Design the soft pad on the fingertips of a prosthetic hand. It gives grip and passes the gripping force to a film sensor beneath it.

- Seat: a flat oval recess in the nylon fingertip, 12 mm wide and 20.2 mm long.
- The sensor is stuck to the floor of the recess. Its disc is 7.6 mm across and 0.3 mm thick, centred 1 mm from the pad's middle toward the tip. Its tail, 6.4 mm wide, runs the other way, straight on under the pad's end, and leaves through a slot at the end of the recess.
- The sensor reads 0.2 to 20 N and must be loaded in the middle of its disc, not at its edge.
- Grip force up to 14 N, on skin-oily, sweaty and dusty objects.
- The pad must stay on when an object drags along it.
- 600 a year, all alike.

Grip, softness and resistance to skin oil point to NBR rubber. The pad is a plain dome with a flat back, so a two-plate mould that parts at the back makes it, and 600 a year pay for so simple a tool.

The outline is an oval of 11.8 by 20 mm, 0.1 mm clear of the recess all round. A straight edge of 1.2 mm sits in the recess and a dome rises 2.6 mm above it.

The back is relieved by 0.8 mm over the sensor's disc and tail, so the rubber does not press on them at random. From the relief a round puck, 4.6 mm across and 0.5 mm tall, comes down on the middle of the 0.3 mm film. At 14 N it bears at most 0.84 MPa. The rest of the back is the bonding face; beside the disc it is still over 1.8 mm wide, and it holds the pad against dragging.

The part in FreeCAD (millimetres):

```python
"""Pad."""

import math

import FreeCAD as App
import Part
from FreeCAD import Vector

SEAT = 0.2  # a side, between the sensor and the relief round it
PAD_W, PAD_L, PAD_BASE, PAD_DOME = 11.8, 20.0, 1.2, 2.6
SENSOR_D = 7.6
SENSOR_T = 0.3
SENSOR_TAIL_W = 6.4
SENSOR_Y = 1.0  # from the pad's middle toward the tip
PUCK_D, PAD_RELIEF = 4.6, 0.8  # the pad is bonded by its rim and bears on the film through a puck


def block(x, y, z):
    """A box between pairs of limits."""
    return Part.makeBox(x[1] - x[0], y[1] - y[0], z[1] - z[0], Vector(x[0], y[0], z[0]))


def centred(width):
    return -width / 2, width / 2


rim = Vector(PAD_W / 2, 0, PAD_BASE)
crown = Vector(0, 0, PAD_BASE + PAD_DOME)
dome = Part.Ellipse(rim, crown, Vector(0, 0, PAD_BASE)).toShape(0, math.pi / 2)
sides = Part.makePolygon([crown, Vector(0, 0, 0), Vector(PAD_W / 2, 0, 0), rim])
profile = Part.Face(Part.Wire([dome] + sides.Edges))
pad = profile.revolve(Vector(0, 0, 0), Vector(0, 0, 1), 360)

stretch = App.Matrix()
stretch.scale(1, PAD_L / PAD_W, 1)
pad = pad.transformGeometry(stretch)

relief = block(centred(SENSOR_TAIL_W + 2 * SEAT), (-PAD_L, SENSOR_Y), (0, PAD_RELIEF))
relief = relief.fuse(Part.makeCylinder(SENSOR_D / 2 + SEAT, PAD_RELIEF, Vector(0, SENSOR_Y, 0)))
relief = relief.removeSplitter()
puck = Part.makeCylinder(PUCK_D / 2, PAD_RELIEF - SENSOR_T, Vector(0, SENSOR_Y, SENSOR_T))
pad = pad.cut(relief.cut(puck))

result = pad
Part.show(result)
```
